Leads run across the welded tabs on the ends of a battery block. Keep each lead from touching any tab but its own, even if its sheath wears through.

- The block's end shows six cells, 18.4 across, in three columns and two rows at 19.5 pitch. The holder round them is 61 x 42.
- Datum: centre of that end, x along the columns, y up.
- One tab covers the column at x -19.5; its lead, 1.6 thick, joins at (-19.5, 0). Another covers the other two columns; its lead, 1 thick, joins at (9.75, 8). The first tab is 10 wide and the second 29.5; both are 29.5 high and centred on their cells.
- Half of the ends are mirror images of this, and one shape should serve all.
- Less than 0.5 mm of thickness is free.
- It has to stay put when shaken.
- 160,000 a year, four to a pack.

This calls for a thin, tough film, so I take PET, 0.3 thick, cut with a steel-rule die. It is 58 x 38 with corners of radius 6. That just covers the six cells, which span 57.4 x 37.9, and stays inside the holder's 61 x 42. The tabs end more than 4 mm inside its edge, so a lead bent round the side can't reach them.

Two windows, 7 across, sit over the points where the leads join, at (-19.5, 0) and (9.75, 8). They leave room for a joint and bare little else.

The film is flat, so turning it over gives the mirrored end. Adhesive holds it to the tabs, and half of the blanks therefore need it on the other face. The two kinds must be kept apart at assembly.

CAD program (FreeCAD, mm):

```python
"""Tab insulator."""

import FreeCAD as App
import Part
from FreeCAD import Vector

CELL_PITCH = 19.5
INSULATOR, INSULATOR_WINDOW, TAP_RISE = (58, 38, 0.3), 7, 8


def make_tab_insulator():
    """Self-adhesive film between the tabs of one end of a block and the leads, which reach their own tab through a window"""
    length, width, thickness = INSULATOR
    film = Part.makeBox(length, width, thickness, Vector(-length / 2, -width / 2, 0))
    corners = [e for e in film.Edges if abs(e.CenterOfMass.z - thickness / 2) < 1e-6]
    film = film.makeFillet(6, corners)
    for x, y in ((-CELL_PITCH, 0), (CELL_PITCH / 2, TAP_RISE)):
        film = film.cut(Part.makeCylinder(INSULATOR_WINDOW / 2, thickness + 2, Vector(x, y, -1)))
    return film


result = make_tab_insulator()
Part.show(result)
```
